This is the limb blade with which a small turtle-like robot levers itself over dry sand. Live hatchlings share its pen. All sizes are in mm from the sweep axis: x outward, z up along the axis.

Requirements:
- Fits a rigid tongue from x 20 to 50, 6 thick and 30 tall, centred on z 0, with end corners R4 and edges R2. Half-round notches, R2.5, cut its top and bottom edges at x 34 and 43.
- Meets the holder's face at x 20: 12.4 thick, from z −21 to +20, edges R2.5.
- PVC tape, wound by hand over holder and blade from x 14 to 52, keeps the blade on the tongue. It is renewed with the blade.
- Tip between x 110, for the stroke, and x 180, for the trough's wall.
- The sand pushes it with 1.2 N upward and 0.7 N forward, at times 2.4 N upward.
- Folds under a light hand; changed by hand on the beach, without glue.
- Sand wear and full sun.
- Ten a year, with little money for tools.

Folding under a light hand rules out a rigid blade, and the notched tongue calls for a material that stretches over it and drops back. Shore 20A silicone does both. It is mixed from two liquids, poured into a printed two-part mould and left to cure, with a loose core that forms the pocket; the cured blade stretches off the core as it later does off the tongue.

The tip is at x 145, between the two limits, which gives some stroke to lose in bending. Thickness tapers from 12.4 mm at the root to 9 at the tip. The pocket keeps at least 2.8 mm of silicone on each flank.

The blade is deepest, about 44 mm, near x 65, where its lower edge bows down. Depth stiffens it against the upward load. Flatwise it stays limp and will trail under the 0.7 N push. The lower tip corner is rounded to 8 mm and the upper to 4, and the long edges to 2.5.

The part in build123d (millimetres):

```python
"""Front flipper."""

from functools import cache
from build123d import *

WEB_IN = 13.5
FRONT_ROOT, FRONT_L = 20, 125
HIND_ROOT, HIND_L = 22, 35
ROOT_HALF, ROOT_T, BLADE_EDGE, TIP_R = 20, 12.6, 2.5, 4
FRONT_TIP_HALF, FRONT_TIP_T, FRONT_BELLY, FRONT_CORNER = 17, 9, (85, -25.5), 8
HIND_TIP_TOP, HIND_TIP_BOTTOM, HIND_TIP_T, HIND_CORNER = 18, -23, 10.5, 20
DIMPLE_D, DIMPLE_DEPTH, DIMPLE_FROM_TIP, DIMPLE_Z = 4.5, 0.8, 5.5, 11  # in one flank of a hind blade
FRONT_TONGUE = 30
TONGUE_T, TONGUE_H, TONGUE_R, TONGUE_EDGE = 6, 30, 4, 2
LOCK_D, LOCK_AT, LOCK_PITCH = 5, 7, 9


def block(x, y, z, mode=Mode.ADD):
    """A box between three pairs of limits."""
    with Locations((sum(x) / 2, sum(y) / 2, sum(z) / 2)):
        return Box(abs(x[1] - x[0]), abs(y[1] - y[0]), abs(z[1] - z[0]), mode=mode)


def both(half):
    return -half, half


@cache
def paddle(front, grow=0):
    """The outline that holder and blade share, from x 13.5 to the tip, or that shape grown by a layer of tape."""
    tip = FRONT_ROOT + FRONT_L if front else HIND_ROOT + HIND_L
    top, bottom = (FRONT_TIP_HALF, -FRONT_TIP_HALF) if front else (HIND_TIP_TOP, HIND_TIP_BOTTOM)
    thin = FRONT_TIP_T if front else HIND_TIP_T
    heel, toe = (WEB_IN, -ROOT_HALF - grow), (tip, bottom - grow)
    with BuildPart() as blade:
        with BuildSketch(Plane.XZ) as side:
            with BuildLine():
                Polyline(heel, (WEB_IN, ROOT_HALF + grow), (tip, top + grow), toe)
                if front:
                    ThreePointArc(toe, (FRONT_BELLY[0], FRONT_BELLY[1] - grow), heel)
                else:
                    Line(toe, heel)
            make_face()
            fillet(side.vertices().group_by(Axis.X)[-1].sort_by(Axis.Y)[0], FRONT_CORNER if front else HIND_CORNER)
            fillet(side.vertices().group_by(Axis.X)[-1].sort_by(Axis.Y)[-1], TIP_R)
        extrude(amount=ROOT_T, both=True)
        with BuildSketch(Plane.XY):
            Polygon((WEB_IN, -ROOT_T / 2 - grow), (tip + 1, -thin / 2 - grow), (tip + 1, thin / 2 + grow), (WEB_IN, ROOT_T / 2 + grow), align=None)
        extrude(amount=2 * ROOT_HALF, both=True, mode=Mode.INTERSECT)
        flanks = blade.faces().sort_by(Axis.Y)
        fillet([e for f in (flanks[0], flanks[-1]) for e in f.edges() if e.center().X > WEB_IN + 1], BLADE_EDGE + grow)
        if not front:
            with BuildSketch(Plane.XZ.offset(thin / 2 - DIMPLE_DEPTH)):
                with Locations((tip - DIMPLE_FROM_TIP, DIMPLE_Z)):
                    Circle(DIMPLE_D / 2 - DIMPLE_DEPTH / 2)
            extrude(amount=2 * DIMPLE_DEPTH, taper=-25, mode=Mode.SUBTRACT)
    return blade.part


@cache
def tongue(root, length):
    """The tongue that a blade is stretched over. The silicone drops into the notches in its edges, and the tape keeps it there.
    Its end is rounded all over, so that the bending blade meets no edge."""
    with BuildPart() as part:
        block((root, root + length), both(TONGUE_T / 2), both(TONGUE_H / 2))
        fillet(part.edges().filter_by(Axis.Y).group_by(Axis.X)[-1], TONGUE_R)
        fillet(part.edges().filter_by(lambda e: e.center().X > root and abs(e.center().Y) > 1), TONGUE_EDGE)
        with BuildSketch(Plane.XZ):
            with Locations(*[(root + length - LOCK_AT - k * LOCK_PITCH, z) for k in range((length - LOCK_AT) // LOCK_PITCH) for z in both(TONGUE_H / 2)]):
                Circle(LOCK_D / 2)
        extrude(amount=TONGUE_T, both=True, mode=Mode.SUBTRACT)
    return part.part


def flipper(front, root, length):
    with BuildPart() as part:
        add(paddle(front))
        split(bisect_by=Plane.YZ.offset(root), keep=Keep.TOP)
        add(tongue(root, length), mode=Mode.SUBTRACT)
    return part.part


@cache
def make_front_flipper():
    return flipper(True, FRONT_ROOT, FRONT_TONGUE)


result = make_front_flipper()
```
